- Middle section of the left landing skid of a 15.5 kg drone.
- Datum: front joint, on the ground, at the skid's centre line.
- Front and rear sections are bonded on at 0 and 320 mm. Both have a rounded outline, 76 mm wide and 87 mm high.
- A sprung leg, a 12 mm glass-fibre tube, comes down from the aircraft's side at 50° from vertical, 59 mm back. It crosses the centre line 77 mm above the ground and ends 18 mm beyond it, 62 mm up.
- In a hard landing the leg presses down with 310 N.
- Ground: grass, gravel, water.
- 30 a year.

The leg's 310 N must reach the ground through a hollow skid without punching through its top. PA12 is tough enough for gravel, and sintering allows the slanted socket inside a closed hull.

- The leg is bonded in a 12.3 mm bore within an 18 mm boss. It sits about 38 mm deep, spread to both sides of the centre line, so a vertical load hardly tips the skid.
- At the leg a 2 mm frame fills the whole section and carries the force from the boss to the underside. A 26 mm hole low in the frame lets powder past, and water too when the skid is tipped; on level ground up to 12 mm of water stays behind the frame.
- Elsewhere the wall is 1 mm.
- Each end has a 1.4 mm bulkhead with a wide opening. The rear one carries a spigot 4 mm long, and the front one takes that of its neighbour, so the three sections line up as they are bonded.

The part in FreeCAD (millimetres):

```python
"""Left skid middle. x runs aft, with the front joint at 530; y is 0 at the skid's centre line, with the aircraft toward +y; z is up from the ground."""

import math
import FreeCAD as App
import Part
from FreeCAD import Vector

LEFT, RIGHT = -1, 1
SIDES = (LEFT, RIGHT)
SKID_WALL = 1
RIB = 1.4
BOND = 0.15  # glue line, and play a side in printed bores
LIP_LENGTH = 4
SKID_Y = 300
SKID = (38, 0, 87, 51)  # half width, low, high, and the height of the widest place
SKID_FULLNESS, SKID_SEAMS = 2.8, (530, 850)  # seams
HOOP_SPLAY = 50
HOOP_APEX = 329
LEG, LEG_SPAN = (12, 8), (52, 415)  # its ends are measured from the apex, where the axes of the left and right legs meet
HOOP_X = 589


def spline(points, start, end):
    """A cubic through the points, one unit of parameter apart, with the given end derivatives."""
    last = len(points)
    poles = [points[0], points[0] + start * (1 / 3), *points[1:-1], points[-1] - end * (1 / 3), points[-1]]
    for _ in range(50):
        for i in range(2, last):
            a, b = 3 if i == 2 else 2, 3 if i == last - 1 else 2
            poles[i] = (points[i - 1] * 12 - poles[i - 1] * a - poles[i + 1] * b) * (1 / (12 - a - b))
    curve = Part.BSplineCurve()
    curve.buildFromPolesMultsKnots(poles, [4] + [1] * (last - 2) + [4], [float(k) for k in range(last)], False, 3)
    return curve.toShape()


def oval(x, half, low, high, mid, fullness):
    """A rounded section at x: half to each side, from low to high, widest at mid."""
    edges = []
    for side in SIDES:
        points = []
        for k in range(13):
            c, s = math.sin(k * math.pi / 12), -math.cos(k * math.pi / 12)
            reach = high - mid if s > 0 else mid - low
            r = (abs(c) ** fullness + abs(s) ** fullness) ** (-1 / fullness)
            points.append(Vector(x, side * half * r * c, mid + reach * r * s))
        way = Vector(0, side * half * math.pi / 12, 0)
        edges.append(spline(points, way, way * -1))
    return Part.Wire(edges)


def skid(x0, x1, inset=0.0):
    """The skid's body from x0 to x1, inset square to its skin."""
    half, low, high, mid = SKID
    wire = oval(x0, half - inset, low + inset, high - inset, mid, SKID_FULLNESS)
    return Part.Face(wire).extrude(Vector(x1 - x0, 0, 0))


def leg_rod(d, start, end):
    """A rod along the leg, from start to end below the apex."""
    turn = App.Rotation(Vector(1, 0, 0), 180 - HOOP_SPLAY) * App.Rotation(Vector(0, 0, 1), 90)
    frame = App.Placement(Vector(HOOP_X, SKID_Y, HOOP_APEX), turn)
    return Part.makeCylinder(d / 2, end - start, Vector(0, 0, start)).transformed(frame.toMatrix())


def make_left_skid_middle():
    """Bulkheads at the seams and a socket for the leg."""
    x0, x1 = SKID_SEAMS

    room = skid(x0 + RIB, x1 - RIB, SKID_WALL)
    web = Part.makeBox(2, 120, 120, Vector(HOOP_X - 1, -60, -10))
    web = web.cut(Part.makeCylinder(13, 4, Vector(HOOP_X - 2, 8, 26), Vector(1, 0, 0)))
    room = room.cut(web)
    room = room.cut(leg_rod(LEG[0] + 6, 300, LEG_SPAN[1] + 3))

    hull = skid(x0, x1).cut(room)
    hull = hull.fuse(skid(x1 - RIB / 2, x1 + LIP_LENGTH, 6 + 2 * BOND))
    hull = hull.cut(skid(x1 - 2 * RIB, x1 + LIP_LENGTH + 1, 7.5))
    hull = hull.cut(skid(x0 - 1, x0 + 2 * RIB, 6))
    hull = hull.cut(leg_rod(LEG[0] + 2 * BOND, 300, LEG_SPAN[1]))
    return hull.removeSplitter()


result = make_left_skid_middle()
Part.show(result)
```
